A satellite antenna of 45 g stands on a mast, about 120 mm above the 1 mm aluminium lid of a drone's electronics bay, and gets knocked in handling as well as shaken. The mast's round foot, 28 mm across, sits on the lid and is held by two M3 screws 21 mm apart, one on each side of its centre. Find a way to hold the screws from inside and keep the lid from flexing; from the mast's centre the nearest side wall is 31 mm away, and a cable grommet's edge is 37 mm away; 200 drones a year need it.

A knock at the antenna's height works on a lever of 120 mm, and two nuts alone would pull on small spots of a 1 mm lid. A stiff disc under the lid spreads that pull. I make it 60 mm across, more than twice the foot's diameter and about the largest that clears the side wall at 31 mm.

It is 2.5 mm thick, in 6061-T6. Since bending stiffness goes with the cube of thickness, the disc is some 16 times as stiff as the lid that it backs. The two holes are 4.2 mm, for self-clinching M3 nuts, so nobody has to hold a nut inside the bay. Bonding the disc to the lid makes the two bend together and keeps it in place when the mast is off. The disc is laser-cut and tumbled.

The part in build123d (millimetres):

```python
"""Mast doubler. It spreads the antenna's lever over the thin lid."""

from build123d import *

CLINCH = {3: (4.2, 6.3, 1.5), 4: (5.4, 7.9, 2), 5: (6.4, 8.7, 2)}            # self-clinching nuts: hole, body, height
PLATE_T = 2.5
FOOT_SCREW = 10.5
DOUBLER_D = 60
LOW = (Align.CENTER, Align.CENTER, Align.MIN)
FOOT_SCREWS = [(0, FOOT_SCREW), (0, -FOOT_SCREW)]

with BuildPart() as doubler:
    Cylinder(DOUBLER_D / 2, PLATE_T, align=LOW)
    with Locations(*FOOT_SCREWS):
        Hole(CLINCH[3][0] / 2)

result = doubler.part
```
